This is the waist of a steering servo's housing: it joins two end covers 22.0 mm apart and carries 3 W away from a motor 17 mm across and 20 mm long. From the middle of the lower seam, with x along the housing, the motor's axis is at x = 8.2 and four 2 mm screws pass at (±17.2, ±7.2). A lip 37.9 x 17.9 mm with R1.55 corners enters 1.1 mm from below and a deck of the same outline 3.0 mm from above. Each must seat before its seam closes and has a 0.6 mm seal ring stretched round it, to be squeezed to 0.46 mm. Under the deck hang a bearing well 15.2 mm across at x = -9.7, screw bosses out to y = ±8.5, and two legs 2.2 mm thick at (-13.5, ±6.6). The housing fits between posts 40.5 mm apart, in wet surroundings; 50,000 are needed a year.

The motor's heat calls for metal, and everything inside runs straight from end to end, so this is a 6063 extrusion of 40 x 20 mm, sawn, milled at the ends and anodised.

- The length is 21.8 mm, which leaves 0.1 mm open at each seam.
- Recesses of 38 x 18 mm, 1.0 and 2.9 mm deep, give lip and deck a ledge to seat on and 0.1 mm of play.
- Round each recess a rebate 0.36 mm deep, with the open seam, makes the 0.46 mm for the ring. It leaves an outer rim only 0.3 mm wide, which needs care in handling.
- The cradle's bore is 17.4 mm: 0.2 mm round the motor, for heat-sink paste. Its wall is 1.3 mm at the sides and toward the main room; at the far end the bore runs into the screw channel.
- The screws run in 2.4 mm channels across each end. The one beside the well opens into the main room through a mouth 11.6 mm wide, because the well reaches in there.

CAD program (CadQuery, mm):

```python
"""Middle case."""

import cadquery as cq


class Gear:
    """Involute teeth, with the first tooth on +x."""

    def __init__(self, module, teeth):
        self.module = module
        self.teeth = teeth

    @property
    def pitch_r(self):
        return self.module * self.teeth / 2


CASE_L, CASE_W, CASE_R = 40, 20, 2
MIDDLE_H = 21.8
SEAM_GAP, SEAM_CHAMFER = 0.1, 0.05  # the seams stay open by this gap, so that the screws clamp the deck and the bottom lip on their ledges
SCREW_X, SCREW_Y = 17.2, 7.2
REGISTER_L, REGISTER_W, REGISTER_R, REGISTER_PLAY = 38, 18, 1.6, 0.1  # centres deck and bottom cover
GLAND_W = 0.75
GLAND_H = 0.46
MOTOR_PINION, FIRST_WHEEL = Gear(0.3, 9), Gear(0.3, 41)
THIRD_PINION, OUTPUT_WHEEL = Gear(0.4, 11), Gear(0.4, 41)
OUTPUT_X = -9.7
CENTRE_X = OUTPUT_X + OUTPUT_WHEEL.pitch_r + THIRD_PINION.pitch_r
MOTOR_X = CENTRE_X + FIRST_WHEEL.pitch_r + MOTOR_PINION.pitch_r
DECK_DEPTH = 3
CASE_WALL, CRADLE_T, CHANNEL_D, CHANNEL_WALL, CHANNEL_MOUTH = 1.4, 1.3, 2.4, 1.2, 11.6
MOTOR_PLAY = 0.2  # filled with heat-sink paste
LIP_H = 1.1
MOTOR_D = 17


def seal_spigot():
    """The outline of the deck and of the bottom cover's lip: it passes outside the screws, and a case seal is stretched round it."""
    return REGISTER_L - REGISTER_PLAY, REGISTER_W - REGISTER_PLAY, REGISTER_R - REGISTER_PLAY / 2


def rounded_block(length, width, radius, height):
    """A block that stands on z = 0, with rounded upright edges."""
    return (
        cq.Workplane("XY")
        .box(length, width, height, centered=(True, True, False))
        .edges("|Z")
        .fillet(radius)
    )


def case_rooms():
    """The hollows of the extrusion: a room for the electronics, a cradle for the motor, and a channel for the screws at each end."""
    cradle_r = MOTOR_D / 2 + MOTOR_PLAY
    room = (
        cq.Workplane("XY", origin=(CHANNEL_D / 2 + CHANNEL_WALL - SCREW_X, 0, 0))
        .box(SCREW_X + MOTOR_X - CHANNEL_D, CASE_W - 2 * CASE_WALL, MIDDLE_H, centered=(False, True, False))
    )
    mouth = (
        cq.Workplane("XY", origin=(-SCREW_X, 0, 0))
        .box(2 * CHANNEL_D, CHANNEL_MOUTH, MIDDLE_H, centered=(False, True, False))
    )
    motor = cq.Workplane("XY", origin=(MOTOR_X, 0, 0))
    channels = (
        cq.Workplane("XY")
        .pushPoints([(-SCREW_X, 0), (SCREW_X, 0)])
        .slot2D(2 * SCREW_Y + CHANNEL_D, CHANNEL_D, 90)
        .extrude(MIDDLE_H)
    )
    return (
        room.union(mouth)
        .cut(motor.circle(cradle_r + CRADLE_T).extrude(MIDDLE_H))
        .union(motor.circle(cradle_r).extrude(MIDDLE_H))
        .union(channels)
        .edges("|Z")
        .filter(lambda e: abs(e.Center().y) > 1 and abs(abs(e.Center().y) - SCREW_Y) > 0.01)
        .fillet(0.5)
    )


def seal_line(out):
    """Length, width and corner radius of a line that runs round the gland of a case seal, so far out from its inner wall."""
    length, width, radius = seal_spigot()
    return length + 2 * out, width + 2 * out, radius + out


case = (
    rounded_block(CASE_L, CASE_W, CASE_R, MIDDLE_H)
    .faces("|Z")
    .edges()
    .chamfer(SEAM_CHAMFER)
    .cut(case_rooms())
)

gland_depth = GLAND_H - SEAM_GAP
gland = rounded_block(*seal_line(GLAND_W), gland_depth)
for top, depth in ((False, LIP_H - SEAM_GAP), (True, DECK_DEPTH - SEAM_GAP)):
    register = rounded_block(REGISTER_L, REGISTER_W, REGISTER_R, depth)
    case = case.cut(register.translate((0, 0, MIDDLE_H - depth if top else 0)))
    case = case.cut(gland.translate((0, 0, MIDDLE_H - gland_depth if top else 0)))

result = case
```
